Where the rod leaves an electric cylinder, a plain bearing must guide it. Datum: the shoulder at the front of the bearing's seat.

- Rod: 25 mm nominal, ground to 24.92 mm before hard chroming, sliding at 250 mm/s over 80 mm.
- Seat: 35 mm H7 in aluminium, 15 mm long, with only 2.5 mm of wall round its rear half.
- The shoulder is open inside 33.6 mm, where a rod seal lies.
- A polyurethane buffer rests on the rear end, 15 mm from the datum. In a stall at the end of travel it passes on 4,070 N towards the shoulder.
- Side load from a hanging tool: 140 N.
- Greased at assembly; dusty workshop outside the seal.
- 400 a year.

Two loads meet here: a light side load from the rod and a heavy end load from the buffer. Phosphor bronze suits both, and turning inside and outside in one chucking keeps the wall even.

The bush fills the 15 mm seat, so the buffer's push goes straight through it to the shoulder. After the edge chamfers 41 mm² remain in contact, which gives 99 MPa in a stall. The outside is 34.97 mm, a slip fit for adhesive, because a press fit would swell the thin wall round it.

The bore is 25 mm, 0.08 mm over the bare rod; the chrome takes up about half of that. A groove 2 mm wide and 26 mm across, at mid-length, stores grease. It leaves about 12 mm of bearing length, and 140 N on 25 x 12 mm is 0.5 MPa.

The part in OpenSCAD (millimetres):

```openscad
// Rod bush.

$fn = 96;

LEAD_IN = 0.5;  // chamfer at both ends of the bore
EDGE_BREAK = 0.3;
// bonded, since a press would swell the thin spigot round it; the shoulder ahead of it takes the buffer's load
BUSH_D = 35;
BUSH_L = 15;
BUSH_PLAY = 0.03;
BUSH_GROOVE_D = 26;
BUSH_GROOVE_W = 2;
ROD_D = 25;

eps = 0.01;

module bush_section() {
    outside = (BUSH_D - BUSH_PLAY) / 2;
    inside = ROD_D / 2;

    difference() {
        polygon([
            [inside + LEAD_IN, 0],
            [outside - EDGE_BREAK, 0],
            [outside, EDGE_BREAK],
            [outside, BUSH_L - EDGE_BREAK],
            [outside - EDGE_BREAK, BUSH_L],
            [inside + LEAD_IN, BUSH_L],
            [inside, BUSH_L - LEAD_IN],
            [inside, LEAD_IN]
        ]);
        // groove in the bore
        translate([inside - eps, (BUSH_L - BUSH_GROOVE_W) / 2])
            square([(BUSH_GROOVE_D - ROD_D) / 2 + eps, BUSH_GROOVE_W]);
    }
}

module bush() {
    rotate_extrude() bush_section();
}

bush();
```
